The player's lips buzz in this part, which feeds a bass tuba in F and is pushed and twisted into the instrument's socket by hand. The socket tapers 1:20 on diameter, from 14.55 mm at its mouth to 13.3 mm where the part must end, 25 mm inside. It must hold there by friction alone and come out again with a twist. It meets skin, saliva and lip pressure daily, and one goes with each of the 120 instruments a year.

The only fixed surface is the shank: a 1:20 cone ending at 13.3 mm. I carry the cone on past the 25 mm that enters, so it can seat deeper as the socket wears.

For a bass instrument I choose a wide cup, 32 mm across and 28 mm deep, running with rounded corners into an 8.5 mm throat. From there the bore opens to 12.1 mm at the tip, which leaves a 0.6 mm edge and only a small step into the socket. The rim is 47 mm outside with rounded edges, to spread the pressure on the lips. The overall length is 97 mm.

All of it is round, so it is turned from free-cutting brass bar in two chuckings, shank end and cup end. It is then polished and silver plated, to keep the brass off the lips.

CAD program (FreeCAD, mm):

```python
"""Mouthpiece. Rim at z = 0, shank toward +z."""

from math import cos, tan
import FreeCAD as App
import Part
from FreeCAD import Vector

SHANK_TIP = 13.3
MOUTHPIECE_L = 97
CUP_D = 32
CUP_L = 28
THROAT = 8.5


def outline(corners):
    """A closed wire through corners (x, y) or, rounded, (x, y, radius)."""
    points, spans = [Vector(c[0], 0, c[1]) for c in corners], []
    for k, (p, c) in enumerate(zip(points, corners)):
        spans.append([p])
        if len(c) > 2:
            a, b = (p - points[k - 1]).normalize(), (points[(k + 1) % len(points)] - p).normalize()
            half = a.getAngle(b) / 2
            run = c[2] * tan(half)
            middle = p + (b - a).normalize() * (c[2] / cos(half) - c[2])
            spans[-1] = [p - a * run, middle, p + b * run]

    edges = []
    for k, span in enumerate(spans):
        edges.append(Part.LineSegment(spans[k - 1][-1], span[0]).toShape())
        if len(span) > 1:
            edges.append(Part.Arc(*span).toShape())
    return Part.Wire(edges)


def turned(profile):
    return Part.Face(outline(profile)).revolve(Vector(0, 0, 0), Vector(0, 0, 1), 360)


rim = [(CUP_D / 2, 0, 2.5), (23.5, 0, 4), (23.5, 7, 1.5), (21.5, 8), (21.5, 12, 1), (20, 13.5)]
bowl = [(19, 30, 20), (8.5, 42, 4), (8.5, 46), (10.5, 47.5, 1), (10.5, 50, 1), (7.8, 52)]
shank = [(SHANK_TIP / 2 + (MOUTHPIECE_L - 52.5) / 40, 52.5), (SHANK_TIP / 2, MOUTHPIECE_L)]
bore = [(SHANK_TIP / 2 - 0.6, MOUTHPIECE_L), (THROAT / 2, MOUTHPIECE_L - 34), (THROAT / 2, CUP_L, 6), (CUP_D / 2 - 1, CUP_L - 8, 16)]

result = turned(rim + bowl + shank + bore)
Part.show(result)
```
